Grippers bolt to this hub, which is also the inner ring of a crossed-roller bearing and is driven by a strain-wave gear's cup. Behind the gripper face as datum, rollers of 3 mm run on a 35 mm circle at 9.2, and the cup, 20.3 mm across, presses its 12 mm boss at 4.0; a hollow bolt with a flange 14 across and 1.5 thick clamps the two with 6 kN, and its 10 mm neck has a flat 4.6 from the axis. The gripper uses a 33.5 h7 diameter, six M3 screws and two 3 mm pins on a 25.5 mm circle, the pins' holes counterbored 5.5 mm wide and 1 deep, and a 15 mm spigot 1 mm deep. Fixed rings surround the hub from 3.0 behind the face: a lip seal runs on the 33.5 mm diameter from 3.0 to 5.5, and behind it the rings' bore is 35.4. Behind the hub, fixed parts begin at 12.1. Loads are 93 N·m of tilt at rest and 1.8 N·m of torque, and the yearly need is 800.

One piece of 16MnCr5 serves as flange and bearing ring, which saves a separate inner ring and keeps the roller circle large. It is turned, its race hardened, and race, centring diameter, face and cup seat are ground.

The hub is 11.7 mm long, 0.4 short of the fixed parts behind it. A room of 21.8 mm at the rear clears the cup by 0.75 all round. At its end a seat 12 mm across and 1 deep centres the cup's boss.

A web only 1.5 thick separates boss and bolt flange. The two press on it face to face, so the clamp squeezes the web instead of bending it. Its D-shaped hole keys the hub to the bolt's neck. The front recess is 2.5 deep: 1.5 for the flange, and 1 left free for the gripper's spigot. The M3 threads are 4 deep.

CAD program (CadQuery, mm):

```python
"""Output hub, built from its rear end at z = 0; the gripper face is at z = HUB_L.

A name that ends in _X is a station on the module's axis, where the gripper face lies at LENGTH.
"""

from math import cos, radians, sin, sqrt, tan
import cadquery as cq

LENGTH = 70.5
NOSE_L = 13
BREAK, LEAD, FINE_BREAK = 0.3, 0.4, 0.2  # broken edges; lead-in of the rear room; front edge of the D-shaped hole
FRONT_X = LENGTH - NOSE_L
PITCH = {2: 0.4, 2.5: 0.45, 3: 0.5, 4: 0.7, 5: 0.5, 9: 0.5}
POINT = 140  # drill point
FLANGE_PCD, FLANGE_M, FLANGE_THREAD, FLANGE_COUNT = 25.5, 3, 4, 6  # in the hub's face
PIN_D, PIN_DEPTH, PIN_SEAT_D, PIN_SEAT_DEPTH = 3, 4, 5.5, 1  # two H7 pin holes on the same circle
PILOT_L = 4.8
LIP_L = 1
RACE_Z = PILOT_L - LIP_L
RACE_X = FRONT_X + RACE_Z
RACE_PCD = 35
ROLLER_D = 3
VEE = ROLLER_D / sqrt(2)  # from a roller's centre to the tip of a race
VEE_RELIEF = 0.25  # half the width of the grease groove at each tip
HUB_LAND_D = 34.6
QUENCH_R = 0.5  # inside corners of the hardened rings
HUB_D, HUB_CHAMFER = 33.5, 0.5  # h7
HUB_L, HUB_LAND_L, HUB_ROOM_D = 11.7, 5.3, 21.8
HUB_X = LENGTH - HUB_L
RECESS_D, RECESS_DEPTH, HUB_WEB = 15, 1, 1.5  # the recess stays free for a gripper's spigot
BOSS_SEAT_DEPTH = 1
TUBE_FLANGE_T = 1.5
TUBE_SEAT_D, SEAT_FLAT_R = 10, 4.6
CUP_BOSS_D = 12
CUP_BOSS_X = LENGTH - RECESS_DEPTH - TUBE_FLANGE_T - HUB_WEB


def polar(diameter, angles):
    return [(diameter / 2 * cos(radians(a)), diameter / 2 * sin(radians(a))) for a in angles]


def evenly(count, start=0):
    return [start + 360 * k / count for k in range(count)]


FLANGE_HOLES = polar(FLANGE_PCD, evenly(FLANGE_COUNT, 90))
PIN_HOLES = polar(FLANGE_PCD, evenly(2))


def turned(points):
    """A turned piece from its half section through (radius, z) points."""
    return cq.Workplane("XZ").polyline(points).close().revolve(360, (0, 0, 0), (0, 1, 0))


def drilling(*steps):
    """A blind hole from z = 0 down, through (diameter, depth) steps, with a drill point at its end."""
    points, z = [(0, 0)], 0
    for diameter, depth in steps:
        points += [(diameter / 2, z), (diameter / 2, -depth)]
        z = -depth
    tip = diameter / 2 / tan(radians(POINT / 2))
    return turned(points + [(0, z - tip)])


RACE_R = RACE_PCD / 2
HUB_RACE_Z = RACE_X - HUB_X
HUB_VEE_W = HUB_LAND_D / 2 - RACE_R + VEE  # half the groove's width at the land
HUB_ROOT_R = RACE_R - VEE + VEE_RELIEF
HUB_BOSS_Z = CUP_BOSS_X - HUB_X
INNER_RACE = [
    (HUB_LAND_D / 2, HUB_RACE_Z - HUB_VEE_W), (HUB_ROOT_R, HUB_RACE_Z - VEE_RELIEF), (RACE_R - VEE, HUB_RACE_Z - VEE_RELIEF),
    (RACE_R - VEE, HUB_RACE_Z + VEE_RELIEF), (HUB_ROOT_R, HUB_RACE_Z + VEE_RELIEF), (HUB_LAND_D / 2, HUB_RACE_Z + HUB_VEE_W)]
HUB_NOSE = [(HUB_LAND_D / 2, HUB_LAND_L), (HUB_D / 2, HUB_LAND_L + (HUB_LAND_D - HUB_D) / 2), (HUB_D / 2, HUB_L - HUB_CHAMFER), (HUB_D / 2 - HUB_CHAMFER, HUB_L)]
HUB_RECESS = [(RECESS_D / 2 + BREAK, HUB_L), (RECESS_D / 2, HUB_L - BREAK), (RECESS_D / 2, HUB_BOSS_Z + HUB_WEB)]
HUB_ROOM = [
    (HUB_ROOM_D / 2 + LEAD, 0), (HUB_ROOM_D / 2, LEAD), (HUB_ROOM_D / 2, HUB_BOSS_Z - BOSS_SEAT_DEPTH), (CUP_BOSS_D / 2 + BREAK, HUB_BOSS_Z - BOSS_SEAT_DEPTH),
    (CUP_BOSS_D / 2, HUB_BOSS_Z - BOSS_SEAT_DEPTH + BREAK), (CUP_BOSS_D / 2, HUB_BOSS_Z)]


def is_quench_corner(edge):
    return any(
        abs(edge.radius() - r) < 0.01 and abs(edge.Center().z - z) < 0.01
        for r, z in (HUB_ROOM[2], HUB_RECESS[2]))


hub = turned([
    (HUB_LAND_D / 2 - BREAK, 0), (HUB_LAND_D / 2, BREAK), *INNER_RACE, *HUB_NOSE, *HUB_RECESS,
    (0, HUB_BOSS_Z + HUB_WEB), (0, HUB_BOSS_Z), *HUB_ROOM[::-1]])
hub = hub.edges("%CIRCLE").filter(is_quench_corner).fillet(QUENCH_R)

# D-shaped hole for the tube
flat_w = sqrt((TUBE_SEAT_D / 2) ** 2 - SEAT_FLAT_R ** 2)  # half the width of the flat
tube_seat = (
    cq.Workplane("XY")
    .moveTo(-flat_w, -SEAT_FLAT_R)
    .threePointArc((0, TUBE_SEAT_D / 2), (flat_w, -SEAT_FLAT_R))
    .close()
    .extrude(HUB_L)
)
web_z = HUB_BOSS_Z + HUB_WEB
hub = (
    hub.cut(tube_seat)
    .edges(cq.selectors.BoxSelector(
        (-CUP_BOSS_D / 2, -CUP_BOSS_D / 2, web_z - 0.1), (CUP_BOSS_D / 2, CUP_BOSS_D / 2, web_z + 0.1), boundingbox=True))
    .chamfer(FINE_BREAK)
)

# tapped holes and pin holes in the gripper face
flange_pitch = PITCH[FLANGE_M]
flange_hole = drilling((FLANGE_M, FLANGE_THREAD), (FLANGE_M - flange_pitch, FLANGE_THREAD + 2 * flange_pitch))
for x, y in FLANGE_HOLES:
    hub = hub.cut(flange_hole.translate((x, y, HUB_L)))

pin_hole = drilling((PIN_SEAT_D, PIN_SEAT_DEPTH), (PIN_D, PIN_DEPTH), (PIN_D - 0.2, PIN_DEPTH + 0.6))
for x, y in PIN_HOLES:
    hub = hub.cut(pin_hole.translate((x, y, HUB_L)))

result = hub
```
